The front of a wardrobe's inner drawer is pulled by its upper edge, since doors close in front of it and leave no room for a handle.

Heights are from the lower edge of the drawer's sides, widths from the middle:
- The board below is at −13 mm and the shelf above at 179. Fingers need about 35 mm.
- Open door hinges leave 272 mm either side of the middle.
- The front should hide the runners, whose outer faces are 269 mm out.
- The drawer's sides are 16 mm thick, centred 248.25 mm out. Each is joined by a cam bolt at height 80 and an 8 mm dowel at 40 that enters the front 10 mm.
- The drawer's base, 6 mm thick and 490.5 wide with square corners, has its underside at 12 and enters 5 mm.
- Contents: 10 kg.
- Make 3,000 a year.

The height follows from the fingers. With its upper edge at 141, the front leaves 38 mm under the shelf. Its lower edge at −9 clears the board below by 4 mm. At 538 mm wide it just covers the runners and passes the hinges with 3 mm on each side.

It is 16 mm plywood, sawn to 537 x 149 mm, and a 0.5 mm band round all four edges brings it to size, because fingers and eyes meet those edges.

Nothing may break through to the face. The bolt holes are 12 mm deep and leave 4, and the dowel holes are 11 deep and leave 5.

The groove for the base is routed 6 mm deep and 6.8 wide. It stops at 500.5 mm long, behind the ends of the drawer's sides, so it doesn't show. The cutter leaves round ends, and this length keeps them clear of the base's square corners.

The model, in CadQuery:

```python
"""Drawer front."""

import cadquery as cq

WIDTH = 620
T = 16  # board, bought faced with white melamine
BAND = 0.5  # edge band on the cut edges that show; sizes hold over it
INNER = WIDTH - 2 * T
RUNNER_GAP = 12.5
SPACER_T = 25
DRAWER_PLAY = 0.25  # a side, on top of the runners' gap
DRAWER_W = INNER - 2 * (SPACER_T + RUNNER_GAP + DRAWER_PLAY)
DRAWER_CAM = 80
DRAWER_DOWEL = 40
FRONT_W, FRONT_H, FRONT_DROP = INNER - 2 * SPACER_T, 150, 9  # the fingers pull in the gap over it
GROOVE_W = 6.8
GROOVE_DEEP = 6
GROOVE_LIP = 12
GROOVE_Z = GROOVE_LIP + GROOVE_W / 2
FRONT_GROOVE_L = DRAWER_W - 12
DOWEL_D = 8
DOWEL_IN_FACE = 10
DOWEL_HOLE = (DOWEL_D - 0.1) / 2  # the flutes grip in it dry, so that the wardrobe knocks down again
DOWEL_FACE = (DOWEL_HOLE, DOWEL_IN_FACE + 1)
BOLT_PILOT = (2.5, 12)
HANDS = (1, -1)

board = (
    cq.Workplane("XY")
    .center(0, FRONT_H / 2 - FRONT_DROP)
    .rect(FRONT_W - 2 * BAND, FRONT_H - 2 * BAND)
    .extrude(-T)
)
groove = (
    cq.Workplane("XY")
    .center(0, GROOVE_Z)
    .slot2D(FRONT_GROOVE_L, GROOVE_W)
    .extrude(-GROOVE_DEEP)
)
board = board.cut(groove)
for z, (radius, depth) in ((DRAWER_CAM, BOLT_PILOT), (DRAWER_DOWEL, DOWEL_FACE)):
    holes = (
        cq.Workplane("XY")
        .pushPoints([(h * (DRAWER_W - T) / 2, z) for h in HANDS])
        .circle(radius)
        .extrude(-depth)
    )
    board = board.cut(holes)

result = board
```
